A robot's swing reducer is full of grease, and its cables run up through the middle. We need the part that keeps the two apart. Heights are from the robot's mounting face, on the swing axis.

It is held in the base's deck: a 56 mm bore from z 95 to 107, with an 80 mm recess open below z 95. It stands still. Round it turn the reducer's hollow gears, bore 57 mm, and above them the turret with a 55 mm shaft seal at z 199 to 207. A rubber disc that turns with the turret begins at z 216, and the part mustn't touch it. Inside hang a 21 mm cable bundle and a bracket that stays within 17 mm of the axis; both twist 170° each way. A rubber grommet, 49 mm outside and 40 mm inside, is pressed 14 mm into the part's lower end, far below the bracket, and keeps the cables off the edge. The turret turns at up to 230°/s. Yearly need: 2,000.

The 57 mm gears and the 55 mm seal settle the outside: 55 mm, which leaves 1 mm all round in the gears. I take drawn C45 tube with a 49 mm bore and leave the bore as it comes. The wall is 3 mm, and the turning bracket clears it by over 7 mm.

The tube runs from z 92 to 212, 5 mm past the seal and 4 mm short of the rubber disc. Its foot is 56.06 mm for a press fit of 0.06 in the deck over 12 mm, which also holds the grease back. A 62 mm collar, 3 thick, stops it against the recess, so it goes in from below to a fixed height.

At 230°/s the seal rubs at only 0.11 m/s, so the track is ground but not hardened. Seat and track are the only ground faces; the rest of the outside is turned, and the tube is oiled.

The top edge has to open the seal. The tube comes up against the open side of the lip, and a 0.5 mm chamfer would leave the end 54 mm across, which can fold or cut the lip and let grease out. So the top 5 mm, from z 207 to 212, taper from 55 to 51 mm, smooth and free of burrs. That is above the lip's track, and leaves a rim of 0.5 mm beside the bore's own chamfer.

The model, in CadQuery:

```python
"""Cable tube."""

import cadquery as cq

LEAD_IN = 0.5
PRESS = 0.06  # interference of a pressed seat, on the shaft
SEAL_T = 8
SEAL_55_BORE = 55
DECK_TOP = 107
TUBE_SEAT = 95
DOME_TOP = 224
TRUNK_SEAL_Z = DOME_TOP - SEAL_T
TAPER_D, TAPER_H = 51, 5  # at the top edge, which opens the shaft seal's lip from below; smooth and free of burrs

start, top = TUBE_SEAT - 3, TRUNK_SEAL_Z - 4
flange, seat, r = 62 / 2, (SEAL_55_BORE + 1 + PRESS) / 2, SEAL_55_BORE / 2
rim, inside = TAPER_D / 2, 49 / 2
step = (seat - r) / 2  # the lead-in of the seat takes half of its shoulder

# The half section, with a lead-in on each corner that stands out
result = (
    cq.Workplane("XZ")
    .polyline([
        (inside + LEAD_IN, start),
        (flange - LEAD_IN, start),
        (flange, start + LEAD_IN),
        (flange, TUBE_SEAT - LEAD_IN),
        (flange - LEAD_IN, TUBE_SEAT),
        (seat, TUBE_SEAT),
        (seat, DECK_TOP - step),
        (seat - step, DECK_TOP),
        (r, DECK_TOP),
        (r, top - TAPER_H),
        (rim, top),
        (inside + LEAD_IN, top),
        (inside, top - LEAD_IN),
        (inside, start + LEAD_IN),
    ])
    .close()
    .revolve(360, (0, 0, 0), (0, 1, 0))
)
```
